- Seals the face between a plastic jointing block and the end of a trunking rail, to IP55.
- Datum: the middle of the block's flange, 44.4 mm wide and 45.4 mm high.
- From the flange stand two tongues, each 11.3 × 40.7 mm and 26 mm apart between centres, with a key 3.7 mm thick joining them at the top, and a 6 mm post in the middle.
- Rail end: a plastic face 40.6 × 43.8 mm, with slots for the tongues that leave a rim only about 1.4 mm wide. Between the slots are two openings 11.2 mm wide, one above the middle and one below. Water can reach them through the rail's bolt holes, so the seal must shut them off from the slots.
- Gap when closed: 3.1 mm, or up to 3.5 mm with all play taken up.
- The joint is pushed together by hand, so the seal must be soft. It must stay on the block when the rail is pulled off.
- 20,000 a year.

A hand push and a gap that can vary by 0.4 mm call for a thick, soft seal. I choose closed-cell EPDM sponge, 5 mm thick. It is squeezed 38% at 3.1 mm and still 30% at 3.5 mm.

The outline follows the block's flange. What is left round the tongues is a frame about 3 mm wide at top and bottom and 3.5 mm at the sides. A web narrower than its own thickness leans and tears under a cutting die, so I mould the gasket. That also gives it a closed skin on every edge.

The window has the shape of the two tongues and their key but is only 39.3 mm high, against 40.7 mm. It has to be stretched over them, and that grip keeps it on the block when a rail is withdrawn. Between the tongues the sheet stays whole, apart from a 6 mm hole for the post.

The part in OpenSCAD (millimetres):

```openscad
// Joint gasket. Drawn free; its window is stretched over the tongues.
// The middle of the block's flange lies at y = -1.5, z = 0, and the gasket rests on the flange at x = 0.

$fn = 96;

RAIL = 46;
POLES_Y = -1.5;
COLUMN_PITCH = 26;
BLOCK_W = 44.4;
BLOCK_H = 45.4;
TONGUE_W = 11.3;
TONGUE_H = 40.7;
TONGUE_R = 2;
KEY_T = 3.7;
STOP_D = 6;
GASKET_T = 5;
GASKET_H = 39.3;

module rounded_rectangle(w, h, r) {
    offset(r = r)
        square([w - 2 * r, h - 2 * r], center = true);
}

// Two tongues and the key that bridges them at the top: it butts on a rail that is rolled over or turned end over end.
module plug_section() {
    translate([POLES_Y, 0])
        offset(r = -TONGUE_R) offset(delta = TONGUE_R)
            union() {
                for (side = [-1, 1])
                    translate([side * COLUMN_PITCH / 2, 0])
                        rounded_rectangle(TONGUE_W, TONGUE_H, TONGUE_R);
                translate([-COLUMN_PITCH / 2, TONGUE_H / 2 - KEY_T])
                    square([COLUMN_PITCH, KEY_T]);
            }
}

module gasket() {
    rotate([90, 0, 90])
        linear_extrude(GASKET_T)
            difference() {
                translate([POLES_Y, 0])
                    difference() {
                        rounded_rectangle(BLOCK_W, BLOCK_H, TONGUE_R);
                        circle(d = STOP_D);
                    }
                intersection() {
                    plug_section();
                    square([RAIL, GASKET_H], center = true);
                }
            }
}

gasket();
```
